A turning ring raises a vehicle's round table by 90 mm; 15,000 are needed a year. It runs on 12 mm balls round a fixed inner ring of 302 mm outside diameter. The balls' middles lie on a 305 mm circle, in three right-handed starts of 45 mm lead. Heights count from the turning ring's foot: the balls' middles lie at 6.1 to 18.9 mm with the table up, and 96.1 to 108.9 mm with it down. The table sits on top at 118 mm, in a 338 mm recess, with eighteen M5 clearance holes on a 328 mm circle, the first at 10°. A drive gear with the same recess meets the foot, with nine such holes from 0° and a 4 mm dowel at 20°. The dowel sets the gear's stop lug, which ends the stroke, to the races: at 0° a race's middle lies 5 mm above the foot. The load is 4.45 kN with up to 630 N m of tilt, and the table mustn't rock. Drive torque peaks at 100 N m. The whole vehicle is short of mass.

This is a ball screw with its thread on the inside, and a large one, so steel would be heavy. I turn it from 7075-T6 tube and hard-anodise it, lapping the races before and after the coat.

The height of 118 mm is the stroke, the 13 mm over which the balls' middles spread, and 6 mm beyond them at the foot and 9 mm at the top. Each race is a gothic arch with flanks of 6.2 mm radius. A ball touches both flanks, so with selected balls the ring takes tilt as well as weight without play. The bore is 309.4 mm, which leaves lands between the races and 3.7 mm of air to the inner ring. Chamfers of 4 mm at both ends keep the races from running out in feather edges.

Outside, 337.9 mm fits the recesses with 0.1 mm to spare, or 0.06 mm once the coat has added 0.02 mm to each face. The wall of about 14 mm has room for M5 threads 15 mm deep, with 2.9 mm left between them and the bottom of a race. The dowel's hole sets the gear's angle.

The part in build123d (millimetres):

```python
"""Lift screw, drawn before its hard coat, which adds 0.02 mm to each face. Z counts from the floor with the table down, so the foot lies at Z = 160."""

import math
from collections import namedtuple
from build123d import *

CUT, KEEP = Mode.SUBTRACT, Mode.INTERSECT
PITCH = {2: 0.4, 3: 0.5, 4: 0.7, 5: 0.8, 6: 1.0, 8: 1.25, 10: 1.5, 12: 1.0, 16: 2.0, 22: 1.0}  # M12 and M22 are fine threads
Holes = namedtuple("Holes", "at d top bottom kind sink blind on", defaults=("plain", 0, False, Plane.XY))


def slope(degrees):
    return math.tan(math.radians(degrees))


def polar(r, degrees):
    return r * math.cos(math.radians(degrees)), r * math.sin(math.radians(degrees))


def circle_of(count, r, first=0):
    return [polar(r, first + 360 * k / count) for k in range(count)]


BALL_CIRCLE_R = 152.5
LEAD = 45
STARTS = 3
RACE_R = 6.2
RACE_OFFSET = 0.14
ARCH_OFFSET = 0.11
SCREW_GAP = 2.2
SCREW_RACE_AT = BALL_CIRCLE_R - RACE_OFFSET
BALL_Z = 255
SCREW_R, SCREW_FOOT, SCREW_TOP, SCREW_BOLT_R = 169, 160, 278, 164
SCREW_BOLTS = circle_of(9, SCREW_BOLT_R)
TABLE_SCREWS = circle_of(18, SCREW_BOLT_R, 10)  # the load bears on the table outside the screw's rim and pries them
SCREW_TOP_HOLES = Holes(TABLE_SCREWS, 5, SCREW_TOP, SCREW_TOP - 15, "tapped", blind=True)
GEAR_DOWEL = [polar(SCREW_BOLT_R, 20)]  # it sets the gear's stop lug to the screw's races
SCREW_FOOT_HOLES = [Holes(SCREW_BOLTS, 5, SCREW_FOOT, SCREW_FOOT + 15, "tapped", blind=True), Holes(GEAR_DOWEL, 4.2, SCREW_FOOT, SCREW_FOOT + 8, blind=True)]


def boss(at, d, zs, draft=0, on=Plane.XY, mode=Mode.ADD):
    """Round bosses of diameter d at the first level, narrowing by their draft toward the second."""
    high, foot = abs(zs[1] - zs[0]), (Align.CENTER, Align.CENTER, Align.MIN)
    with Locations([on.location * Pos(x, y, zs[0]) * Rot(0 if zs[1] > zs[0] else 180, 0, 0) for x, y in at]):
        if draft:
            Cone(d / 2, d / 2 - high * slope(draft), high, align=foot, mode=mode)
        else:
            Cylinder(d / 2, high, align=foot, mode=mode)


def figure(corners, on=Plane.XY):
    """A sketch of a polygon; a corner's third number rounds it."""
    with BuildSketch(on) as drawn:
        turn = sum(a[0] * b[1] - b[0] * a[1] for a, b in zip(corners, corners[1:] + corners[:1]))
        Polygon(*[c[:2] for c in (corners if turn > 0 else corners[::-1])], align=None)
        for x, y, r in (c for c in corners if len(c) > 2):
            fillet(drawn.vertices().sort_by_distance((x, y, 0))[0], r)
    return drawn.sketch


def turned(profile, angle=360, mode=Mode.ADD):
    """A profile of (radius, height) revolved about Z, evenly to both sides of +X."""
    x, y = polar(1, -angle / 2)
    return revolve(figure(profile, Plane(origin=(0, 0, 0), x_dir=(x, y, 0), z_dir=(y, -x, 0))), Axis.Z, angle, mode=mode)


def drilled(*patterns):
    for h in patterns:
        way = math.copysign(1, h.bottom - h.top)
        boss(h.at, h.d, (h.top, h.bottom), on=h.on, mode=CUT)
        if h.blind and h.kind == "tapped":
            boss(h.at, round(h.d - PITCH[h.d] + 0.01, 1), (h.bottom, h.bottom + way * 3 * PITCH[h.d]), on=h.on, mode=CUT)
        if h.sink:
            boss(h.at, h.sink, (h.top, h.top + way * (h.sink - h.d + 1) / 2), 45, h.on, CUT)


def races(r, zs):
    """Cuts the three right-handed ball races between two heights."""
    with BuildPart() as turn:
        with BuildLine() as helix:
            Helix(LEAD, LEAD, r)
        with BuildSketch(Plane.XZ):
            with Locations((r, ARCH_OFFSET)):
                Circle(RACE_R)
            with Locations((r, -ARCH_OFFSET)):
                Circle(RACE_R, mode=KEEP)
        sweep(path=helix.line, is_frenet=True)
    step, start = LEAD / STARTS, 40
    first = BALL_Z + LEAD * start / 360
    for k in range(math.floor((zs[0] - LEAD - RACE_R - first) / step) + 1, math.ceil((zs[1] + RACE_R - first) / step)):
        add(Pos(0, 0, first + k * step) * Rot(0, 0, start) * turn.part, mode=CUT)


SCREW_BORE_R = BALL_CIRCLE_R + SCREW_GAP
RUN_OUT = 4  # chamfers that keep the races from ending in feather edges
SCREW_ENDS = [[(SCREW_BORE_R + RUN_OUT, z), (SCREW_BORE_R, z + s * RUN_OUT)] for z, s in ((SCREW_FOOT, 1), (SCREW_TOP, -1))]

with BuildPart() as screw:
    turned([*SCREW_ENDS[0][::-1], (SCREW_R - 0.55, SCREW_FOOT), (SCREW_R - 0.05, SCREW_FOOT + 0.5), (SCREW_R - 0.05, SCREW_TOP - 0.5), (SCREW_R - 0.55, SCREW_TOP), *SCREW_ENDS[1]])
    races(SCREW_RACE_AT, (SCREW_FOOT, SCREW_TOP))
    drilled(SCREW_TOP_HOLES, *SCREW_FOOT_HOLES)

result = screw.part
```
